- Lifts broken rock off the floor of the cut behind a seabed cutter drum, so that the picks can sweep it into a suction hood.
- Datum: the drum's axis. The picks' tips run on a radius of 425.
- Its edge must run just above the picks' lowest point.
- The hood's frame is tilted up 10° to the rear. In that frame a hollow cross bar has its front face 262 behind the axis, from 383 to 463 below it; the part ends there.
- Side cheeks stand 1112 apart.
- 17 grid bars stand on it; their noses are 227 behind and 392 below the axis in the same frame.
- Load: up to 51 kN may rest on the edge, spread over its width.
- Rock, grit and sea water. All neighbours are welded. One a year.

Stone slides over this part all the time, so it is 450 HB wear plate, 15 thick and 1112 wide, laser-cut. It stays flat, as hardened plate is best left unbent, and is welded warm.

The plate rises 24° to the rear. Its top passes 10 clear of the pick tips, close enough for them to push the pieces up, and its rear end meets the cross bar nearly flush with the bar's top. From edge to bar it is 208 long.

The edge runs 6 above the picks' lowest point, so the picks cut its path. It is ground underneath at 20°, which leaves 4° of relief to the floor, and keeps a land of 1.5 so that it doesn't chip like a knife.

From the edge to the grid bars the plate overhangs by 175. Even without help from the cheeks, 51,000/1112 x 175 over 37.5 mm³ per mm gives 215 MPa, far below what this steel bears.

The model, in CadQuery:

```python
"""Scraper, drawn flat and not from the drum's axis: its underside lies at z = 0 and its edge at y = 0, with y toward the rear. The edge is bevelled underneath. In place the plate rises 24° to the rear."""

import math
import cadquery as cq

MOUTH_X = 556
SCRAPER_V, SCRAPER_T, SCRAPER_EDGE, SCRAPER_RAKE, SCRAPER_BEVEL, SCRAPER_LAND = -435, 15, -50, 14, 20, 1.5  # its edge runs 6 over the picks' lowest point, and they sweep the cuttings up it
JET_BAR_W = 40
JET_BAR_BACK = 302
RAKE = math.radians(SCRAPER_RAKE)
SCRAPER_BACK = (JET_BAR_BACK - JET_BAR_W + (SCRAPER_V - SCRAPER_T) * math.sin(RAKE)) / math.cos(RAKE)  # it butts on the jet bar

length, low = SCRAPER_BACK - SCRAPER_EDGE, SCRAPER_T - SCRAPER_LAND
result = (
    cq.Workplane("YZ")
    .polyline([(0, SCRAPER_T), (0, low), (low / math.tan(math.radians(SCRAPER_BEVEL)), 0), (length, 0), (length, SCRAPER_T)])
    .close()
    .extrude(MOUTH_X, both=True)
)
```
